- Outer link of a welding robot. It carries the wrist from one side, so that a Ø22 torch cable can follow the roll axis.
- Datum: wrist centre; x forward along the roll axis, y toward the wrist's bearing side, z up.
- Roll reducer: Ø170 pilot, face at x −505, ten M6 on Ø150. A Ø45 cable sleeve is bonded in ahead of it.
- Elbow's barrel, behind the forearm: Ø204, ends at x −550. The forearm turns 2 clear of it.
- Wrist reducer: Ø110 pilot, face at y 92, twelve M4 on Ø102; its Ø85 output points to the centre line.
- Two motors, 60 square, 116 long, flanges at y 106, shafts at x −373, z 78 and x −434, z 135. Belts to the wrist axis at y 119 and 133. Four leads with plugs come from the sleeve.
- Keep free: 30 round the roll axis ahead of x −485; y below 76 within 290 of the wrist centre.
- Peak: 210 N m twist, 260 N m bending.
- Fitters must reach motors and belts. 300 yearly.

The free space rules out a straight tube. A round root takes the roll reducer, a hump holds the motors, and a blade starting at y 78 passes beside the wrist. Sand casting in A356 makes this hollow shape in one light piece, at a pattern cost that 300 a year can carry.

The side at y 142 is open for motors and belts. An open channel with 6 mm walls, about 130 mm high and 60 deep, would see 3 × 210 000 / (250 × 6²) = 70 MPa in twist. Closed by a plate it sees 210 000 / (2 × 130 × 62 × 6) = 2 MPa. So the rim has 21 M5 threads and three Ø6 dowel holes, which make a plate work as the fourth wall.

Six of the screw bosses run on as ribs, which feed them as the metal freezes. Two ledges carry the motors' mounting. A Ø36 hole under the hump passes the leads' plugs. The outer walls have 1° of draft, and both reducer seats are bored after casting. Square to the roll axis, the root's front, whose flat is about 150 mm deep along the draw below the chin, would tear the sand. So it leans back by 1° from y 40 down, which takes up to 142 × tan 1° = 2.5 mm off the root at y −102. Draft can't free the root's upper side: the root is widest at y 0, so the sand above that could only leave toward +y, and there the rear wall of hump and chin hangs over it, by 56 × tan 1° = 1 mm at z 50. A core forms this side of the root, with the small lug, which starts at y 0 and narrows by 1° toward +y, for higher up it would lock in the core.

CAD program (FreeCAD, mm):

```python
"""Forearm."""

import math
import FreeCAD as App
import Part
from FreeCAD import Vector

FOREARM_LENGTH = 840  # from the elbow's axis (J3) to the wrist's (J5), along the roll axis (J4)
X, Y, Z, O = Vector(1, 0, 0), Vector(0, 1, 0), Vector(0, 0, 1), Vector(0, 0, 0)
STOCK = 3  # on cast faces that are machined
LEAD_IN = 0.8
PITCH = {4: 0.7, 5: 0.8, 6: 1}
TAP_DRILL = {4: 3.3, 5: 4.2, 6: 5}
DRILL_POINT = 140
GAUGE_D, GAUGE_DEPTH = 5, 6  # a reamed hole on each side of a joint takes the two pins of the zeroing gauge


def across(axis):
    """The two directions in which places round an axis are measured."""
    return (Y, Z) if axis.x else (X, Z) if axis.y else (X, Y)


def frame(at, x_dir, z_dir):
    return App.Placement(at, App.Rotation(x_dir, z_dir.cross(x_dir), z_dir, "ZXY"))


def square_to(axis, at=O):
    return frame(at, across(axis)[0], axis)


def side(y):
    """A profile plane with x to the right and z up; it extrudes toward -y."""
    return frame(Y * y, X, Y * -1)


def polar(radius, angle):
    return radius * math.cos(math.radians(angle)), radius * math.sin(math.radians(angle))


def spots(centre, axis, places):
    u, v = across(axis)
    return [centre + u * a + v * b for a, b in places]


def ring(centre, axis, circle, count, first=0):
    return spots(centre, axis, [polar(circle / 2, first + 360 * k / count) for k in range(count)])


def turned(axis, profile, at=O):
    """Revolves a closed profile of (diameter, place along the axis)."""
    u = across(axis)[0]
    points = [at + u * (d / 2) + axis * h for d, h in profile]
    return Part.Face(Part.makePolygon(points + points[:1])).revolve(at, axis, 360)


def rod(axis, d, span, at=O):
    return Part.makeCylinder(d / 2, span[1] - span[0], at + axis * span[0], axis)


def outline(corners, inset=0):
    """A wire from corners (u, v) or (u, v, radius), drawn in by inset."""
    points = [Vector(c[0], c[1], 0) for c in corners]
    if sum(a.cross(b).z for a, b in zip(points, points[1:] + points[:1])) < 0:
        return outline(corners[::-1], inset)
    turns = []
    for k, corner in enumerate(corners):
        come = (points[k] - points[k - 1]).normalize()
        go = (points[(k + 1) % len(points)] - points[k]).normalize()
        bend = math.atan2(come.cross(go).z, come.dot(go))
        inward = Z.cross(come + go).normalize()
        at = points[k] + inward * (inset / math.cos(bend / 2))
        r = max(corner[2] - math.copysign(1, bend) * inset, 0) if len(corner) > 2 and corner[2] else 0
        run = r * abs(math.tan(bend / 2))
        start, end = at - come * run, at + go * run
        middle = at + inward * math.copysign(r / math.cos(bend / 2) - r, bend)
        if turns and (start - turns[-1][2]).Length < 1e-6:
            # two corners round the same circle make one arc
            turns[-1] = (turns[-1][0], start, end)
        else:
            turns.append((start, middle, end))
    edges = []
    for (_, _, last), (start, middle, end) in zip(turns[-1:] + turns, turns):
        if (start - last).Length > 1e-6:
            edges.append(Part.LineSegment(last, start).toShape())
        if (end - start).Length > 1e-6:
            edges.append(Part.Arc(start, middle, end).toShape())
    return Part.Wire(edges)


def prism(plane, corners, depth, taper=0, inset=0):
    """Extrudes an outline from a plane, with draft if it tapers."""
    first = outline(corners, inset)
    first.Placement = plane
    if taper:
        last = outline(corners, inset + depth * math.tan(math.radians(taper)))
        last.Placement = plane * App.Placement(Z * depth, App.Rotation())
        return Part.makeLoft([first, last], True, True)
    return Part.Face(first).extrude(plane.Rotation.multVec(Z * depth))


def oblong(us, vs, r=0):
    return [(us[0], vs[0], r), (us[1], vs[0], r), (us[1], vs[1], r), (us[0], vs[1], r)]


def tangent(point, centre, r, hand):
    """Where a line from a point touches a circle; hand 1 lies anticlockwise of the point, seen from the centre."""
    du, dv = point[0] - centre[0], point[1] - centre[1]
    u, v = polar(r, math.degrees(math.atan2(dv, du) + hand * math.acos(r / math.hypot(du, dv))))
    return centre[0] + u, centre[1] + v


def round_end(first, last, r, centre=(0, 0), toward=0):
    """Two corners that lead from one point round a circle to another; the circle's far side looks along the angle toward."""
    touches = [tangent(first, centre, r, 1), tangent(last, centre, r, -1)]
    corners = []
    for u, v in touches:
        half = ((math.degrees(math.atan2(v - centre[1], u - centre[0])) - toward + 180) % 360 - 180) / 2
        du, dv = polar(r / math.cos(math.radians(half)), toward + half)
        corners.append((centre[0] + du, centre[1] + dv, r))
    return corners


class Holes:
    """A pattern of holes: their mouths, the way the tool goes, and "tap" or "ream"."""

    def __init__(self, at, way, d, depth, kind, through):
        self.at, self.way, self.d, self.depth = at, way, d, depth
        self.kind, self.through = kind, through

    @property
    def drilled(self):
        """Depth of the drill's full diameter."""
        return self.depth + (2 * PITCH[self.d] if self.kind == "tap" else 0.5)

    @property
    def core(self):
        return TAP_DRILL[self.d] if self.kind == "tap" else self.d - 0.2

    @property
    def profile(self):
        mouth = [(0, 0), (self.d, 0), (self.d, self.depth)]
        if self.through:
            return [*mouth, (0, self.depth)]
        point = self.core / 2 / math.tan(math.radians(DRILL_POINT / 2))
        return [*mouth, (self.core, self.depth), (self.core, self.drilled), (0, self.drilled + point)]


def tapped(at, way, d, depth, through=False):
    return Holes(at, way, d, depth, "tap", through)


def reamed(at, way, d, depth):
    return Holes(at, way, d, depth, "ream", False)


def gauge_hole(at, way):
    return reamed([Vector(*at)], way, GAUGE_D, GAUGE_DEPTH)


def drill(shape, *patterns):
    return shape.cut([turned(holes.way, holes.profile, p) for holes in patterns for p in holes.at])


class Seat:
    """A milled or bored round seat: the middle of its mouth, the way in, and its size."""

    def __init__(self, at, way, d, depth, lead=LEAD_IN):
        self.at, self.way, self.d, self.depth, self.lead = at, way, d, depth, lead


def bore(shape, *seats):
    tools = []
    for s in seats:
        mouth = [(s.d + 2 * s.lead, 0), (s.d, s.lead)] if s.lead else [(s.d, 0)]
        tools.append(turned(s.way, [(0, 0), *mouth, (s.d, s.depth), (0, s.depth)], s.at))
    return shape.cut(tools)


BARREL_D, BARREL_X = 204, (63, 290)  # the elbow's barrel, behind the root: its diameter, and its ends from J3
ROOT_X = (BARREL_X[1] + 2 - FOREARM_LENGTH, -485)
TIP_R, BLADE_Y, FOREARM_WALL = 68, (78, 142), 6
HUMP_Y, HUMP_X, HUMP_Z, HUMP_DRAFT = -45, (-476, -334), (33, 185), 1
HUMP_BROW = (-320, 174)  # where the top turns down into the blade
BLADE_KNEE = (-220, -2)
CHIN_Y, CHIN_X, CHIN_Z = 40, (-494, -378), -58  # the block beside the cable's way
BLADE_SIDE = [(HUMP_X[1] + 4, HUMP_Z[0], 120), (*BLADE_KNEE, 300), *round_end(BLADE_KNEE, HUMP_BROW, TIP_R), (*HUMP_BROW, 120), (HUMP_X[0], HUMP_Z[1], 28), (HUMP_X[0], 114, 30), (CHIN_X[0], 88, 20), (CHIN_X[0], HUMP_Z[0], 16)]
CHIN_SIDE = [(CHIN_X[0] + 1, CHIN_Z + 4, 14), (CHIN_X[1] - 4, CHIN_Z - 2, 38), (CHIN_X[1] + 2, 60), (CHIN_X[0] + 1, 60)]
J4_OUTPUT_D, J4_OUTPUT_X = 170, -505
J5_FIXED_D, J5_FIXED_Y, J5_OUTPUT_D = 110, 92, 85
SLEEVE = (45, 41)
COVE = 12  # between chin and hump
LEDGE_Y = 106  # the wrist motors' flanges
LEDGES = [((-394, -326), (143, 182)), ((-492, -410), (40, 68))]  # carry the wrist motors' plate, and let plugs 24 high pass on the motors
WRIST_CABLE_WAY, WRIST_CABLE_D = Vector(-448, -15, HUMP_Z[0]), 36  # in the underside of the hump
J4_OUTPUT_TAPS = tapped(ring(X * J4_OUTPUT_X, X, 150, 10, 8), X, 6, 14)
J4_OPEN_TAPS = tapped(J4_OUTPUT_TAPS.at[4:9], X, 6, ROOT_X[1] - J4_OUTPUT_X, True)  # these five come out in the root's face
J4_BLIND_TAPS = tapped(J4_OUTPUT_TAPS.at[:4] + J4_OUTPUT_TAPS.at[9:], X, 6, 14)
J5_FIXED_TAPS = tapped(ring(Y * J5_FIXED_Y, Y, 102, 12, 15), Y * -1, 4, 10.2)
LEDGE_TAPS = tapped(spots(Y * LEDGE_Y, Y, [(-346, 151), (-380, 153), (-458, 56), (-424, 52)]), Y * -1, 5, 10.2)
SIDE_COVER_TAPS = tapped(spots(Y * BLADE_Y[1], Y, [
    (-445, 177), (-388, 172.5), (-330, 168), (-272, 152), (-215, 134), (-100, 97), (-40, 78), polar(62, 65), polar(62, 0), polar(62, -75),
    (-50, -46), (-110, -30), (-220, 5), (-270, 22), (-320, 37), (-370, 39), (-386, -8), (-399, -45), (-478, -47), (-486, 5), (-487, 60)]), Y * -1, 5, 11.2)
SIDE_COVER_DOWELS = reamed(spots(Y * BLADE_Y[1], Y, [(-157, 115), (-165, -13), (-438, -50)]), Y * -1, 6, 8.5)
COVER_BOSS_D = 13
FEED_RIBS = {(7, 8, 9, 20): 11, (18, 19): COVER_BOSS_D}  # these bosses run on, so thick, into the tip's floor and into the root, which feed them as the casting freezes
FOREARM_GAUGES = gauge_hole((ROOT_X[0] + 10, BARREL_D / 2, 0), Y * -1), gauge_hole((TIP_R - 0.5, J5_FIXED_Y, 0), X * -1)  # for J4 and J5
J4_OUTPUT_SEAT = Seat(X * (J4_OUTPUT_X - 12), X, J4_OUTPUT_D, 12)
SLEEVE_SEAT = Seat(X * J4_OUTPUT_X, X, SLEEVE[0] + 0.1, 12)
J5_FIXED_SEAT = Seat(Y * (J5_FIXED_Y + STOCK), Y * -1, J5_FIXED_D, STOCK, 0)
J5_PASSAGE = Seat(Y * J5_FIXED_Y, Y * -1, J5_OUTPUT_D + 2, J5_FIXED_Y - BLADE_Y[0], 0)


def forearm_body(wall=0):
    """The outer body, or with a wall the room inside it."""
    far, hump, blade = BLADE_Y[1] + STOCK, HUMP_Y + wall, BLADE_Y[0] + wall
    body = prism(side(far), BLADE_SIDE, far - hump + 5, taper=HUMP_DRAFT, inset=wall)
    # seen from above, the hump sweeps into the blade; its front leans forward
    lean = Vector(HUMP_BROW[0] - HUMP_X[1], 0, HUMP_BROW[1] - HUMP_Z[0]).normalize()
    front = frame(Vector(HUMP_X[1] - wall, 0, HUMP_Z[0]) - lean * 160, Y.cross(lean), lean)
    body = body.cut(prism(front, [(-200, hump - 10), (520, hump - 10), (520, blade), (3, blade, 38 + wall), (-3, hump, 20 - wall), (-200, hump)], 360))
    body = body.makeFillet(11 - wall, [e for e in sharp_edges(body) if max(v.Y for v in e.Vertexes) < blade + 0.1])
    chin = prism(side(far), CHIN_SIDE, far - CHIN_Y - wall, taper=HUMP_DRAFT, inset=wall)
    floor = min(chin.Faces, key=lambda f: f.CenterOfMass.y)
    chin = chin.makeFillet(9 - wall, [e for e in floor.Edges if e.CenterOfMass.z < 50])
    return body.fuse(chin).removeSplitter()


def sharp_edges(shape):
    """The edges at which two faces meet at an angle."""
    sharp = []
    for edge in shape.Edges:
        middle = edge.valueAt((edge.FirstParameter + edge.LastParameter) / 2)
        normals = [f.normalAt(*f.Surface.parameter(middle)) for f in shape.ancestorsOfType(edge, Part.Face)]
        if len(normals) == 2 and normals[0].cross(normals[1]).Length > math.sin(math.radians(5)):
            sharp.append(edge)
    return sharp


def forearm_room():
    """The hollow, open toward the side cover, with the cable way through the underside of the hump."""
    solid = [
        rod(X, BARREL_D - 2, (ROOT_X[0], ROOT_X[1] + 1)),
        rod(Y, 2 * TIP_R - 6, (BLADE_Y[0], J5_FIXED_Y + STOCK)),
    ]
    ribs = {number: d for numbers, d in FEED_RIBS.items() for number in numbers}
    for k, p in enumerate(SIDE_COVER_TAPS.at + SIDE_COVER_DOWELS.at):
        if ribs.get(k) != COVER_BOSS_D:
            solid.append(turned(Y, [(0, -23), (4, -23), (COVER_BOSS_D, -15), (COVER_BOSS_D, STOCK + 1), (0, STOCK + 1)], p))
        if k in ribs:
            solid.append(rod(Y, ribs[k], (BLADE_Y[0] - BLADE_Y[1], STOCK + 1), p))
    for xs, zs in LEDGES:
        solid.append(prism(side(LEDGE_Y - 1), oblong(xs, zs, 5), 13))
    for p in LEDGE_TAPS.at:
        solid.append(rod(Y, 15, (-2, STOCK), p))
    room = forearm_body(FOREARM_WALL).cut(solid)
    return room.fuse([
        rod(Y, J5_PASSAGE.d - 2 * STOCK, (BLADE_Y[0], J5_FIXED_Y + STOCK + 1)),
        rod(Z, WRIST_CABLE_D, (-1, 14), WRIST_CABLE_WAY),
    ]).removeSplitter()


def root_room():
    """The recess for the J4 reducer and the mouth of the sleeve."""
    rear, d = ROOT_X[0] - STOCK, J4_OUTPUT_D - 2 * STOCK
    return turned(X, [(0, rear), (184, rear), (184, J4_OUTPUT_X - 18), (176, J4_OUTPUT_X - 12), (d, J4_OUTPUT_X - 12), (d, J4_OUTPUT_X - STOCK), (SLEEVE[1], J4_OUTPUT_X - STOCK), (SLEEVE[1], J4_OUTPUT_X + 13), (66, ROOT_X[1]), (0, ROOT_X[1])])


def forearm_casting():
    root = turned(X, [(0, ROOT_X[0] - STOCK), (BARREL_D, ROOT_X[0] - STOCK), (BARREL_D, ROOT_X[1] + 2), (0, ROOT_X[1] + 2)])
    # the root's front leans back from the chin's floor down, for the pattern is drawn toward +y
    front = frame(Vector(ROOT_X[1], CHIN_Y, 0), Z, Vector(*polar(1, -HUMP_DRAFT), 0))
    root = root.cut(prism(front, oblong((-BARREL_D, BARREL_D), (-BARREL_D, BARREL_D)), 10))
    root = root.makeFillet(9, max(root.Faces, key=lambda f: f.CenterOfMass.x).Edges)
    lug = prism(square_to(Y), oblong((ROOT_X[1] - 26, ROOT_X[1] - 10), (-BARREL_D / 2 - 7, -90), 3), 34, taper=HUMP_DRAFT)  # the zero mark's lug, from the root's widest toward +y, as its core draws
    x, z = CHIN_X[1] + 1, HUMP_Z[0]
    cove = prism(side(BLADE_Y[1] + STOCK), [(x - 10, z + 10), (x - 10, z - COVE - 8), (x - 1.5, z - COVE - 8), (x + 0.5, z - 0.5, COVE), (x + COVE + 8, z + 1), (x + COVE + 8, z + 10)], BLADE_Y[1] + STOCK - CHIN_Y - 10, taper=HUMP_DRAFT)
    forearm = root.fuse(lug).fuse(forearm_body()).fuse(cove).removeSplitter()
    return forearm.cut([forearm_room(), root_room()])


forearm = forearm_casting()
cover_stock = Part.makeBox(TIP_R - CHIN_X[0] + 2, STOCK + 1, HUMP_Z[1] + TIP_R + 1, Vector(CHIN_X[0] - 1, BLADE_Y[1], -TIP_R - 1))
root_stock = rod(X, BARREL_D + 2, (ROOT_X[0] - STOCK - 1, ROOT_X[0]))
forearm = forearm.cut([cover_stock, root_stock] + [rod(Y, 16, (0, STOCK + 1), p) for p in LEDGE_TAPS.at])
forearm = bore(forearm, J4_OUTPUT_SEAT, SLEEVE_SEAT, J5_FIXED_SEAT, J5_PASSAGE)
forearm = drill(forearm, J4_OPEN_TAPS, J4_BLIND_TAPS, J5_FIXED_TAPS, LEDGE_TAPS, SIDE_COVER_TAPS, SIDE_COVER_DOWELS, *FOREARM_GAUGES)

result = forearm.removeSplitter()
Part.show(result)
```
